At the end of the long axis away from the motor, one piece has to carry the screw's tail and stop the carriage. Measure from the base's underside (z), the centreline (x) and the face toward the carriage (y).

It stands on a milled seat at z 16, between pocket walls at x ±45. A stiff end plate lies 20 mm behind its front face. The base can be tapped for M5 outside x ±33. The screw's axis is at z 36; its bearing is 26 mm outside and 8 mm wide, and must be free to move lengthwise as the screw warms. The fitter lines the piece up sideways from the carriage.

It carries two buffers, 14 mm across and 12 long, each on one M3 screw. They bulge when squeezed, and must strike the carriage between z 43 and 61. Together they pass on up to 6.8 kN. The cover's ribs are at z 63. We build 300 a year.

The blow decides the shape. I put the buffers at x ±22, z 51, which is 35 mm above the seat. The two M5 holes in the foot lie 5 mm from the front face, so they have 15 mm of lever to the rear edge: 6.8 x 35 / 15 / 2 = 7.9 kN each. At mid-length it would be 11.9 kN, more than the 9 kN I'd preload an M5 of class 10.9 to.

The foot is 10 mm thick and 89.6 mm wide, which leaves 0.2 mm at each wall for lining up. A pillar 66 mm wide rises to z 62. The full 20 mm length lets the end plate back it.

The buffers sit in wells 18 mm wide and 5 deep, with room to bulge. The bearing bore is a plain 26 H7 right through, so the ring can slide. It is milled from 6061-T6 plate, with seat and foot cut in one set-up to keep the bore at its height.

The model, in CadQuery:

```python
"""X far support."""

import math
import cadquery as cq

SIDES = (1, -1)
PITCH = {3: 0.5, 4: 0.7, 5: 0.8, 6: 1}
CLEARANCE = {3: 3.4, 4: 4.5, 5: 5.5, 6: 6.6}
DRILL_POINT = 140
LEAD_IN = 0.5
FLOAT = 0.2  # the second rail, its blocks and the far support of X stand clear of their shoulders
FLOATING_D = 26
BUMPER_FLOOR = 2.5
BUMPER_SCREW = (3, 8)
BUMPER_ROOM, BUMPER_SINK = 18, 5  # the far pair has wells to bulge in: in the support on X, in the carriage on Y


class Long:
    """Sizes of the long module, X."""

    length, axis_z = 940, 36
    end_plate_t = 12

    # Supports; the far one is set in line between the walls of its pocket and bears against the end plate
    support_y, foot_top, pillar_half, pillar_top = 908, 26, 33, 62
    support_l, support_screw_y = length - end_plate_t - support_y, 5
    pocket_z, pocket_half, foot_screw_x = 16, 45, 38
    foot_half = pocket_half - FLOAT
    far_screw, far_screw_x = (5, 20), foot_screw_x
    far_bumper, far_bumper_y = (22, 51), BUMPER_SINK


def tap_depth(screw, grip):
    """The thread runs a pitch and a half past the screw's tip, to the next half millimetre."""
    d, length = screw
    return math.ceil(2 * (length - grip + 1.5 * PITCH[d])) / 2


def drill_depth(d, thread):
    return thread + 2 * PITCH[d]


def point_length(d):
    return d / 2 / math.tan(math.radians(DRILL_POINT / 2))


m = Long

# A block with a lead-in at its foot, stepped in to a pillar
half = [
    (m.foot_half - LEAD_IN, m.pocket_z),
    (m.foot_half, m.pocket_z + LEAD_IN),
    (m.foot_half, m.foot_top),
    (m.pillar_half, m.foot_top),
    (m.pillar_half, m.pillar_top),
]
support = (
    cq.Workplane("XZ")
    .polyline(half + [(-x, z) for x, z in reversed(half)])
    .close()
    .extrude(-m.support_l)
)

# H7: the 6000 slides as the screw warms
bore = cq.Workplane("XZ").center(0, m.axis_z).circle(FLOATING_D / 2).extrude(-m.support_l)
support = support.cut(bore).edges("%CIRCLE").chamfer(LEAD_IN)

# Bumper wells, each with a tapped hole in its floor
d = BUMPER_SCREW[0]
drill = d - PITCH[d]
thread = tap_depth(BUMPER_SCREW, BUMPER_FLOOR)
thread_end = m.far_bumper_y + thread
drill_end = m.far_bumper_y + drill_depth(d, thread)
bumper_hole = (
    cq.Workplane("XY")
    .polyline([
        (0, 0),
        (BUMPER_ROOM / 2, 0),
        (BUMPER_ROOM / 2, BUMPER_SINK),
        (d / 2, BUMPER_SINK),
        (d / 2, thread_end),
        (drill / 2, thread_end),
        (drill / 2, drill_end),
        (0, drill_end + point_length(drill)),
    ])
    .close()
    .revolve(360, (0, 0), (0, 1))
)
x, z = m.far_bumper
for side in SIDES:
    support = support.cut(bumper_hole.translate((side * x, 0, z)))

# Screw holes through the foot
screw_holes = (
    cq.Workplane("XY", origin=(0, 0, m.pocket_z))
    .pushPoints([(side * m.far_screw_x, m.support_screw_y) for side in SIDES])
    .circle(CLEARANCE[m.far_screw[0]] / 2)
    .extrude(m.foot_top - m.pocket_z)
)
support = support.cut(screw_holes)

result = support
```
